A servo motor's front bearing needs a cover that keeps dirt out without touching the shaft, which is 20 mm across here and turns at up to 4,500 rpm. The cover lies in a round recess of 66 mm and rests on its floor, which has a 41 mm opening in the middle; the recess's rim stands 6.3 mm in front of the floor, 3 mm deep in the machine's bore, and nothing may pass it, because the machine's own parts may begin there. Three M3 pan-head screws, with heads 5.6 mm across and 2.4 mm high, sit at 120° on a 58.5 mm circle and pass through the cover to pull up the bearing's retainer behind it. The motor works in air of 40 °C, with its housing near 93 °C, and 20,000 covers are needed a year.

The cover carries only the screws' clamping force, so 0.8 mm DC01 sheet is enough. It is blanked, drawn, trimmed and pierced, then painted against rust.

The centre hole is 21 mm, which leaves 0.5 mm round the shaft. The rim is 65.6 mm across, so the recess lets the cover shift by only 0.2 mm, and the hole can't reach the shaft.

The middle is drawn forward as a boss 49 mm across, with a low step of 42 mm on it. The front ends 5.9 mm above the recess floor, 0.4 mm short of the rim. The sheet for the rim and the boss's wall takes a blank of about √(65.6² + 4 × 48.2 × 4.6) = 72 mm, or 76 mm with 2 mm all round to trim. That is 76 / 47.4 = 1.6 times the punch's diameter, and DC01 takes about 1.8 in a first draw, so a single draw is enough. The screw heads begin at a radius of 26.4 mm, outside the 1 mm radius at the boss's foot, so they sit on flat sheet. Their holes are 3.4 mm.

CAD program (build123d, mm):

```python
"""Face cover. The recess's floor is z = 0, and the boss rises from it toward -z, the motor's front."""

import math
from build123d import *

THREADS = {2.5: (0.45, 2.05, 2.9), 3: (0.5, 2.5, 3.4), 4: (0.7, 3.3, 4.5)}
FACE_SCREW_R, FACE_SCREW_ANGLES = 29.25, (90, 210, 330)
FACE_T, FACE_D, FACE_HOLE = 0.8, 65.6, 21
FACE_BOSS_D, FACE_BOSS_H = 49, 4.6
FACE_STEP_D, FACE_STEP_H = 42, 0.5


def polar(r, angle):
    return r * math.cos(math.radians(angle)), r * math.sin(math.radians(angle))


def lean(height, angle):
    return height * math.tan(math.radians(angle))


def outline(corners, plane=Plane.XY):
    """A sketch through corners (x, y), or (x, y, radius) where rounded."""
    with BuildSketch(plane) as sketch:
        Polygon(*[c[:2] for c in corners], align=None)
        for x, y, radius in (c for c in corners if len(c) == 3):
            fillet(sketch.vertices().sort_by_distance((x, y, 0))[0], radius)
    return sketch.sketch


def half_section(corners):
    """Half a section through the z axis, from corners (r, z), to be revolved."""
    return outline(corners, Plane.XZ)


def face_cover_skin(inside, hole=FACE_HOLE / 2, rim=FACE_D / 2):
    """Corners (r, z) of the face cover's outer or inner skin, from the centre hole to the rim."""
    t = FACE_T * inside
    boss, top = FACE_BOSS_D / 2 - t, -FACE_BOSS_H + t - FACE_T
    step = FACE_STEP_D / 2 - lean(t, 15)
    return [(hole, top - FACE_STEP_H), (step, top - FACE_STEP_H), (step + lean(FACE_STEP_H, 60), top), (boss, top, 2.2 - t), (boss, t - FACE_T, 1 + t), (rim, t - FACE_T)]


with BuildPart() as cover:
    revolve(half_section(face_cover_skin(False) + face_cover_skin(True)[::-1]), Axis.Z)
    with Locations(*[polar(FACE_SCREW_R, a) for a in FACE_SCREW_ANGLES]):
        Hole(THREADS[3][2] / 2)

result = cover.part
```
